Two of these pull together in the latch that locks each folding arm of a quadcopter. Measure from the lever pin's axis, along the link.

1. Lever pin: 3 mm steel, at 0, fixed in the link.
2. Stop pin: 3 mm steel, at 46.3 mm, fixed in the link.
3. Trunnion journal: 4 mm, at 60 mm; the link turns on it.
4. All three lie on one straight line. When shut, the link rests on a ledge 4 mm to one side of that line.
5. The pair carries 1,100 N while the arm is locked.
6. The journal is 2.2 mm long beyond its shoulder.
7. Outdoor use, 1,200 a year.

Each link carries half the pull, 550 N. The weakest section is at the journal's hole: (8 - 4.04) x 2 = 7.9 mm², or 69 MPa, which is light work for 7075-T6.

The ledge fixes half the width at 4 mm. Making the link symmetrical gives a plain 8 mm bar with round ends, which serves on either side of the latch. A thickness of 2 mm fits the journal and leaves 0.2 mm of play.

Laser-cut holes aren't true enough for pressed pins. The blank is therefore cut without holes from sheet, and all three are drilled and reamed in one jig, so both links of a pair match. The pin holes are 2.98 mm for a press fit, and the journal's hole is 4.04 mm to turn freely. Tumbling takes off the burrs before anodising.

The part in CadQuery (millimetres):

```python
"""Latch link. x runs along it; the lever pin's axis, the brief's zero, is at x = -5.3."""

import cadquery as cq

LATCH_PIN_D = 3
LATCH_PLAY = 0.04
CAM_PIN_X = -5.3
STOP_PIN_X = 41
LINK_W = 8
LINK_T = 2
JOURNAL_D = 4
TRUNNION_X = 54.7

link = (
    cq.Workplane("XY")
    .pushPoints([((CAM_PIN_X + TRUNNION_X) / 2, 0)])
    .slot2D(TRUNNION_X - CAM_PIN_X + LINK_W, LINK_W)
    .pushPoints([(CAM_PIN_X, 0), (STOP_PIN_X, 0)])
    .circle(LATCH_PIN_D / 2 - 0.01)
    .pushPoints([(TRUNNION_X, 0)])
    .circle((JOURNAL_D + LATCH_PLAY) / 2)
    .extrude(LINK_T)
)

result = link
```
